A model tank's road wheel hangs on a trailing arm, whose sleeve turns in a bore of the plastic hull. This part goes in from inside the hull, keeps the arm from coming out and stops its droop. Distances are from the pivot's axis.

- Sleeve: a D-shaped socket, 5.48 mm across with its flat at 2.24 mm on the wheel's side, 6 mm deep. A 2.4 mm hole runs on through the arm to the outside.
- The hull's bore is 7.7 mm. The sleeve's end stands 0.2 mm proud of the hull's inner face.
- A flat ledge of the hull lies 4.5 mm below the axis. The arm must stop at 40 degrees below horizontal, pointing back, and swing up 30 degrees from there.
- A bracket stands 6.8 mm ahead of the axis.
- The spring presses the arm down with 17 N mm at the stop, more on rebound. Side loads pull outward with about 10 N.
- Fitted by a gripper or fingers in a crowded tub.
- 240,000 a year.

Two jobs meet here: a key that turns with the arm, and a stop that slides past the hull. Acetal suits both, and at this volume one moulding carries every feature.

The key is a 5.4 mm D, 6 mm long, with its end chamfered. A 1.7 mm hole through it takes a 2.2 mm tapping screw driven from outside through the arm.

The head is a 3 mm thick cam of 4.3 mm radius. That covers the bore's edge by 0.45 mm and clears the ledge by 0.2 mm. A finger 2.4 mm wide points along the arm. The centre of its round end lies 5.1 mm out, so at 40 degrees its underside is 5.1 × sin 40° + 1.2 = 4.48 mm below the axis and rests on the ledge. The spring's 17 N mm puts about 4.4 N on it.

Two tabs on the far side reach 5.5 mm, short of the bracket. They give a gripper its hold and widen the head over the bore.

The model, in build123d:

```python
"""Arm spindle. It keys into the arm's sleeve, and x points along the arm. Its finger is the droop stop; a gripper takes it by its two tabs."""

import math
from build123d import *

DRAFT = 1  # degrees
UP = (Align.CENTER, Align.CENTER, Align.MIN)


def polar(radius, angle, about=(0, 0)):
    return about[0] + radius * math.cos(math.radians(angle)), about[1] + radius * math.sin(math.radians(angle))


KNUCKLE, TREAD = 1.7, 2.3  # the track under the wheels: from its links' pins up to the wheel side and down to the ground side
STATIONS, STATION_STEP = 6, 52
WHEEL_R = 23.5
WHEEL_X = [STATION_STEP * (k - (STATIONS - 1) / 2) for k in range(STATIONS)]
WHEEL_Z = TREAD + KNUCKLE + WHEEL_R
ARM_L = 21
ARM_DROOP = 40
SPINDLE_D, SPINDLE_FLAT, SPINDLE_L, CAM_T, CAM_R = 5.4, 2.2, 6, 3, 4.3
FINGER_W, TAB_L, TAB_ANGLE = 2.4, 4.3, 45
PIVOTS = [polar(ARM_L, ARM_DROOP, (x, WHEEL_Z)) for x in WHEEL_X]
LEDGE_Z = 36.5
FINGER_L = (PIVOTS[0][1] - LEDGE_Z - FINGER_W / 2 - 0.02) / math.sin(math.radians(ARM_DROOP))  # a hanging arm's finger rests on the ledge
PILOT = {2.2: 1.7, 2.9: 2.3}


def ring(profile):
    """A profile of (radius, z) turned about z."""
    with BuildPart() as turned:
        with BuildSketch(Plane.XZ):
            with BuildLine():
                Polyline(*profile, close=True)
            make_face()
        revolve(axis=Axis.Z)
    return turned.part


def post(radius, z0, z1, draft=DRAFT):
    """A round boss or core pin that has this radius at z1 and widens toward z0."""
    return ring([(0, z0), (radius + abs(z1 - z0) * math.tan(math.radians(draft)), z0), (radius, z1), (0, z1)])


def drafted(sketch, z0, z1, draft=DRAFT):
    """A sketch laid at z0 and drawn to z1, narrowing on the way."""
    with BuildPart() as prism:
        for face in sketch.faces():
            extrude(face if face.normal_at().Z > 0 else -face, abs(z1 - z0), taper=draft)
        if z1 < z0:
            mirror(about=Plane.XY, mode=Mode.REPLACE)
    return Pos(0, 0, z0) * prism.part


def d_shape(diameter, flat):
    with BuildSketch() as face:
        Circle(diameter / 2)
        with Locations((flat, 0)):
            Rectangle(diameter, diameter, align=(Align.MIN, Align.CENTER), mode=Mode.SUBTRACT)
    return face.sketch


with BuildPart() as spindle:
    with BuildSketch(mode=Mode.PRIVATE) as cam:
        Circle(CAM_R)
        for length, angle in ((FINGER_L, 0), (TAB_L, 180 - TAB_ANGLE), (TAB_L, 180 + TAB_ANGLE)):
            with Locations(polar(length / 2, angle)):
                SlotCenterToCenter(length, FINGER_W, rotation=angle)
    add(drafted(cam.sketch, CAM_T, 0, 0.6))
    with BuildSketch(Plane.XY.offset(CAM_T)):
        add(d_shape(SPINDLE_D, SPINDLE_FLAT))
    extrude(amount=SPINDLE_L)
    chamfer(spindle.edges().group_by(Axis.Z)[-1], 0.3)
    add(post(1.6, 0, CAM_T / 2), mode=Mode.SUBTRACT)
    Cylinder(PILOT[2.2] / 2, CAM_T + SPINDLE_L, align=UP, mode=Mode.SUBTRACT)

result = spindle.part
```
